- Job: hold 42 magnets round a motor's stator and close their magnetic circuit.
- Datum: the motor's foot plane, z = 0.
- Magnets: 25 high, 9 wide, 2.5 thick, 4.2 g each, glued at z = 17 to 42 with their backs on a 144 mm circle.
- A plastic comb below them needs a ledge at z = 15, reaching in to 142 mm.
- Above, an aluminium cap enters with a spigot of 143.96 mm from z = 43 and a shoulder at z = 49. Glue and three 3 mm pins at z = 46.2 (74, 194 and 314 degrees) join it.
- A fixed wall stands 76 mm from the axis.
- Torque 31 N m, speed 2,450 rpm. Its mass counts in flight.
- Balancing putty needs a place near the lower end.
- Outdoors, wet. 8,000 a year.

Closing the magnetic circuit calls for iron, so this is mild steel S235, turned from seamless tube and painted against rust.

The wall is 2 mm, from the 144 mm bore to 148 mm outside. That leaves 2 mm to the fixed wall. Another millimetre of steel would add about 140 g. Strength doesn't set it: at 2,450 rpm ring and magnets together cause a hoop stress of only about 5 MPa, and spin presses the magnets onto their glue.

Flux sets it. Half of each magnet's flux, about 1 T over 4.5 mm, turns each way along the ring. Kept to the magnets' height it would need 1 × 4.5 / 2 = 2.25 T, and mild steel saturates at about 2 T. Spread over the ring's full 37.5 mm it needs 2.25 × 25 / 37.5 = 1.5 T. So the ring is close to saturation at mid-height and relies on its ends beyond the magnets to carry the rest. The wall has nothing to spare and must not be thinned to save mass.

The ring runs from z = 11.5 to 49. Its lowest 3.5 mm steps in to 142 mm. This lip is the comb's ledge, and its bore takes the putty, which spin also presses on.

If the glue to the cap failed, each pin would carry 31 / 0.072 / 3 = 144 N. The pin holes go right through the wall, and a 0.5 mm chamfer at the top leads the spigot in.

CAD program (CadQuery, mm):

```python
"""Rotor ring."""

import cadquery as cq

LEAD = 0.5  # lead-in chamfers
MOTOR_D = 148
STACK_Z = 17
RING_BORE, RING_Z, RING_LIP, RING_EDGE, MAGNET_Z = 144, (11.5, 49), 142, 1.5, STACK_Z  # bore and lip
CAGE_BASE = 2
CAGE_Z = MAGNET_Z - CAGE_BASE
VENT_PHASE = 2
RING_PIN_Z, RING_PIN_D = 46.2, 3
RING_PIN_ANGLES = [VENT_PHASE + 72 + 120 * k for k in range(3)]

(low, top), r, bore = RING_Z, MOTOR_D / 2, RING_BORE / 2
yoke = (
    cq.Workplane("XZ")
    .polyline([
        (RING_LIP / 2, low), (r - RING_EDGE, low), (r, low + RING_EDGE), (r, top), (bore + LEAD, top), (bore, top - LEAD),
        (bore, CAGE_Z), (RING_LIP / 2, CAGE_Z),
    ])
    .close()
    .revolve(360, (0, 0, 0), (0, 1, 0))
)

pin_hole = cq.Workplane("YZ", origin=(r + 1, 0, RING_PIN_Z)).circle(RING_PIN_D / 2).extrude(-5)
for a in RING_PIN_ANGLES:
    yoke = yoke.cut(pin_hole.rotate((0, 0, 0), (0, 0, 1), a))

result = yoke
```
